- Inside a robotic mower, one part holds the cutting deck's lift motor, the drive board and the satellite antenna, and keeps the battery down.
- Datum: the lift screw's axis, at the tops of the front four chassis bosses; rearward is positive.
- Chassis bosses, 7.8 mm, for 3.9 mm tapping screws: 28 mm each side at -40; 40 mm each side at +58; 48.5 mm each side at +258, 6 mm higher.
- Lift motor: face at 83.5 mm height. The screw pushes up with 250 N at most, through a 13 mm coupling whose top is at 78 mm.
- Two 8 mm guide rods, 34 mm each side, end at 78 mm height.
- Battery: 76 mm wide, from +125 to +277, top at 66.5 mm, with its plug and a 3 mm foam pad on top.
- Drive board: 260 × 108 mm, from +20 to +128, underside at 79.5 mm, with 9 mm holes that let a screwdriver through to the bosses at +58.
- Antenna: 70 mm disc centred at +220.
- Home switch, pressed from below by the raised deck: microswitch 13.3 × 5.3 × 6.5 mm, centred at -18, base at 68.5 mm height, plunger down.
- Dry, up to 60 °C. 50,000 a year.

Only the 250 N of thrust loads this part hard, so the first four legs straddle the screw: the front pair takes 148 N and the next pair 102 N. Four ribs, 10.5 mm high, run past the motor's stand or into it and carry the thrust toward the legs. A flanged bush under the motor takes it, so the gearbox doesn't.

Everything else is a tray: a 2.5 mm plate at 68.5 mm height with a low rim, and stands for the board and antenna. One PP-GF30 moulding does it all; the glass fibre limits creep under the lift's load.

The legs are 12 mm tubes cored from above, with walls of about 2 mm and screws at the bottom. Their feet have funnels that find the chassis bosses. The left rod's socket is round; the right one is a slot with 0.3 mm each way, so that moulding tolerance cannot bind the lift. Four ribs under the plate box in the battery, and a window passes its plug.

The part in CadQuery (millimetres):

```python
"""Centre frame.

X points to the mower's left, Y to its rear, Z up; the brief's datum is at (0, 220, 112.5).
"""

import math
import cadquery as cq

WALL = 2.5
DRAFT = 0.8
BIG_CLEAR = 4.4
BIG_BOSS = 7.8
SMALL_PILOT = 2.3
SMALL_BOSS = 5.8
SWITCH_SIZE = (13.3, 5.3, 6.5)
SWITCH_SCREW_X = SWITCH_SIZE[0] / 2 + 3  # a washer under this screw holds the switch in its pocket
WELL_ROOF = 98
DECK = WELL_ROOF + WALL
DISC_Y = 220
ROD_X = 34
ROD_D = 8
ROD_LENGTH = 90
ROD_FLOAT = 0.3
LIFT_MOTOR_Z = 196
LIFT_MOTOR_SCREWS = [(-8, -9), (-8, 9), (25, -9), (25, 9)]  # worm gear motor 46 x 32
LIFT_SHAFT, COUPLING = (6, 14, 2.5, 11), (13, 173.5, 190.5)  # d, length, its flat's distance and length; d, from, to
HOME_AT = (0, 202)
THRUST_SEAT = COUPLING[2] + 1.2  # a flanged bush under the motor takes the lead screw's upward thrust
BATTERY = (38, 345, 497, 119, 179)  # half width, front, rear, bottom, top: 6 x 4 cells of 18650
FRAME_Z = 181
FRAME_PLAN = [(46, 170, 8), (46, 236, 4), (134, 236, 6), (134, 352, 6), (56.5, 352, 4), (56.5, 488, 6), (28, 502, 4)]
FRAME_LEGS = [(28, 180, 112.5), (40, 278, 112.5), (48.5, 478, 118.5)]  # x, y, foot; the lift stands between the first two pairs
FRAME_RIB_X, FRAME_RIB_TOP = (20, 40), 194
DRIVE_BOARD = (130, 240, 348, 192)  # half width, front, rear, underside
DRIVE_BOARD_SCREWS = [(125, 245), (125, 343), (42, 245), (42, 343)]
BATTERY_WINDOW = (-8, 392, 46, 18)
ANTENNA_AT = (0, 440, 191)
ANTENNA_SCREW_R = 31


def tan(degrees):
    return math.tan(math.radians(degrees))


def polar(r, degrees):
    return r * math.cos(math.radians(degrees)), r * math.sin(math.radians(degrees))


def ring_of(r, count, first=0):
    return [polar(r, first + 360 * k / count) for k in range(count)]


def both(points):
    """Each point, and its twin on the right side."""
    return [(side * p[0], *p[1:]) for p in points for side in ((1, -1) if p[0] else (1,))]


def whole(half):
    """A closed outline from its left half."""
    return [*half, *[(-p[0], *p[1:]) for p in half[::-1] if p[0]]]


def outline(corners, z):
    """A wire with straight sides through corners (x, y, radius)."""
    points, turns = [cq.Vector(c[0], c[1]) for c in corners], []
    for k, (corner, p) in enumerate(zip(corners, points)):
        if not corner[2]:
            turns.append([p])
            continue
        a, b = (points[k - 1] - p).normalized(), (points[(k + 1) % len(points)] - p).normalized()
        half = math.acos(a.dot(b)) / 2
        run = corner[2] / math.tan(half)
        turns.append([p + a * run, p + (a + b).normalized() * (corner[2] * (1 / math.sin(half) - 1)), p + b * run])
    wire = cq.Workplane("XY", origin=(0, 0, z)).moveTo(turns[0][-1].x, turns[0][-1].y)
    for turn in turns[1:] + turns[:1]:
        wire = wire.lineTo(turn[0].x, turn[0].y)
        if len(turn) == 3:
            wire = wire.threePointArc((turn[1].x, turn[1].y), (turn[2].x, turn[2].y))
    return wire.close()


def inset(corners, by):
    """The corners of a counterclockwise outline drawn in by a distance."""
    points, drawn = [cq.Vector(c[0], c[1]) for c in corners], []
    for k, (corner, p) in enumerate(zip(corners, points)):
        a, b = (p - points[k - 1]).normalized(), (points[(k + 1) % len(points)] - p).normalized()
        q = p + cq.Vector(0, 0, 1).cross(a + b) * (by / (1 + a.dot(b)))
        drawn.append((q.x, q.y, corner[2] - by * math.copysign(1, a.cross(b).z)))
    return drawn


def box_corners(x0, x1, y0, y1, radius=0):
    return [(x0, y0, radius), (x1, y0, radius), (x1, y1, radius), (x0, y1, radius)]


def centred(x, y, wide, high, radius=0):
    return box_corners(x - wide / 2, x + wide / 2, y - high / 2, y + high / 2, radius)


def prism(corners, z0, z1, draft=0):
    """An outline at z0, extruded to z1; it narrows on the way by its draft."""
    return outline(corners, z0).extrude(z1 - z0, taper=draft)


def post(x, y, z0, z1, d, draft=0):
    """A round boss or hole of diameter d at z0, which narrows toward z1 by its draft."""
    high, base, way = abs(z1 - z0), cq.Vector(x, y, z0), cq.Vector(0, 0, z1 - z0)
    if draft:
        return cq.Solid.makeCone(d / 2, d / 2 - high * tan(draft), high, base, way)
    return cq.Solid.makeCylinder(d / 2, high, base, way)


def boss(x, y, tip, root, d, draft=DRAFT):
    """A drafted round boss or cored hole that is d across at its tip."""
    return post(x, y, root, tip, d + 2 * abs(tip - root) * tan(draft), draft)


def rib(a, b, root, tip, thick, draft=DRAFT):
    """A straight rib along X or Y from a to b that is this thick at its root."""
    middle = ((a[0] + b[0]) / 2, (a[1] + b[1]) / 2, root)
    return (
        cq.Workplane("XY", origin=middle)
        .rect((b[0] - a[0]) or thick, (b[1] - a[1]) or thick)
        .extrude(tip - root, taper=draft)
        .val()
    )


def group(shapes):
    return cq.Workplane("XY").newObject(shapes)


def switch_pocket():
    """A wall round a microswitch that hangs under the frame, with a gap for its leads and a boss for its screw."""
    (x, y), (long, wide, high) = HOME_AT, SWITCH_SIZE
    return (
        prism(centred(x, y, long + 3.6, wide + 3.6, 1), FRAME_Z + 0.5, FRAME_Z - 4.5, 1)
        .union(group([boss(x + SWITCH_SCREW_X, y, FRAME_Z - high, FRAME_Z + 0.5, SMALL_BOSS - 0.4)]))
        .cut(prism(centred(x, y, long + 0.2, wide + 0.2), FRAME_Z - high, FRAME_Z + 1))
        .cut(prism(box_corners(x - long, x, y - 1.6, y + 1.6), FRAME_Z - high, FRAME_Z + 1))
        .cut(group([post(x + SWITCH_SCREW_X, y, FRAME_Z, FRAME_Z - high, SMALL_PILOT)]))
    )


def frame_hollows():
    """What the upper half of its mould forms below the frame's top."""
    return [boss(x, y, foot + WALL, FRAME_RIB_TOP + 1, 7.8, draft=0.6) for x, y, foot in both(FRAME_LEGS)]


def antenna_screws():
    return [(x, ANTENNA_AT[1] + y) for x, y in ring_of(ANTENNA_SCREW_R, 3, 90)]


def frame_sockets():
    """For the guide rods and for the chassis' bosses, each with a funnel that leads it in."""
    z0, z1 = FRAME_Z - 1, DECK + ROD_LENGTH + 0.5
    # The left guide rod is located; the right one floats sideways.
    rods = [
        post(ROD_X, DISC_Y, z0, z1, ROD_D + 0.15),
        prism(centred(-ROD_X, DISC_Y, ROD_D + 2 * ROD_FLOAT, ROD_D + 0.1, ROD_D / 2), z0, z1).val(),
    ]
    funnels = [post(x, DISC_Y, FRAME_Z, FRAME_Z + 2, ROD_D + 3.6, 45) for x in (ROD_X, -ROD_X)]
    return rods + funnels + [boss(x, y, foot, foot - 2, BIG_BOSS + 0.3, draft=17) for x, y, foot in both(FRAME_LEGS)]


def motor_stand(depth):
    (x0, _), _, _, (x1, y) = LIFT_MOTOR_SCREWS
    corners = box_corners(x0 - 7 + depth, x1 + 6 - depth, DISC_Y - y - 6 + depth, DISC_Y + y + 6 - depth, 4 - depth)
    return prism(corners, FRAME_Z + 1 - depth, LIFT_MOTOR_Z - depth, 1)


top, (half, front, rear, _, _) = FRAME_Z + WALL, BATTERY
plan = whole(FRAME_PLAN)
motor = [(x, DISC_Y + y) for x, y in LIFT_MOTOR_SCREWS]
stands = [(x, y, DRIVE_BOARD[3]) for x, y in both(DRIVE_BOARD_SCREWS)] + [(x, y, ANTENNA_AT[2]) for x, y in antenna_screws()]
(_, nose, _), (_, shoulder, _), (wing, _, _) = FRAME_PLAN[:3]
rib_x = [x for x, in both([(x,) for x in FRAME_RIB_X])]

# a tray with a drafted rim
tray = prism(inset(plan, 2.2 - 5 * tan(DRAFT)), top + 5, top, DRAFT).faces("<Z").edges().fillet(1.2)
frame = prism(plan, FRAME_Z, top + 4, DRAFT).cut(tray)

frame = (
    frame
    .union(group([rib((x, nose + 1), (x, shoulder), top - 1, FRAME_RIB_TOP, 2.2) for x in rib_x]))  # these carry the lift's thrust to the legs
    .union(group([rib((x, shoulder - 1), (x, front + 30), top - 1, top + 4, 2) for x in rib_x]))
    .union(group([rib((1 - wing, y), (wing - 1, y), top - 1, top + 4, 2) for y in (FRAME_LEGS[1][1] + 9, front - 25)]))
    .union(group([boss(x, y, foot - 2, FRAME_Z + 1, 12, draft=0.6) for x, y, foot in both(FRAME_LEGS)]))
)

# these four hold the battery
frame = (
    frame
    .union(group([rib((x, front + 10), (x, rear - 34), FRAME_Z + 1, FRAME_Z - 12, 2.6, 3) for x in (half + 1.6, -half - 1.6)]))
    .union(group([rib((-22, y), (22, y), FRAME_Z + 1, FRAME_Z - 12, 2.6, 3) for y in (front - 1.6, rear + 1.6)]))
)
roots = cq.selectors.BoxSelector(
    (-half - 4, front - 4, FRAME_Z - 0.1), (half + 4, rear + 4, FRAME_Z + 0.1), boundingbox=True
)
frame = frame.edges(roots).fillet(0.8)

frame = (
    frame
    .union(group([boss(x, y, z, top - 1, SMALL_BOSS) for x, y, z in stands]))
    .union(group([boss(x, DISC_Y, DECK + ROD_LENGTH + 2.5, top - 1, ROD_D + 5) for x in (ROD_X, -ROD_X)]))
    .union(motor_stand(0))
    .union(switch_pocket())
)

frame = (
    frame
    .cut(group(frame_hollows()))
    .cut(group(frame_sockets()))
    .cut(group([post(x, y, foot - 1, foot + 3, BIG_CLEAR) for x, y, foot in both(FRAME_LEGS)]))
    .cut(group([post(x, y, z + 1, FRAME_Z + 1.5, SMALL_PILOT) for x, y, z in stands]))
    .cut(motor_stand(WALL).cut(group([boss(0, DISC_Y, THRUST_SEAT, LIFT_MOTOR_Z, 13)])))
    .cut(group([post(0, DISC_Y, LIFT_MOTOR_Z - 1, LIFT_MOTOR_Z + 1, 10.4)]))
    .cut(group([
        post(x, y, THRUST_SEAT - 1, LIFT_MOTOR_Z + 1, d)
        for x, y, d in [(0, DISC_Y, LIFT_SHAFT[0] + 1.9), *[(x, y, 3.4) for x, y in motor]]
    ]))
    .cut(prism(centred(*BATTERY_WINDOW, 3), FRAME_Z - 1, top + 1))
)

result = frame
```
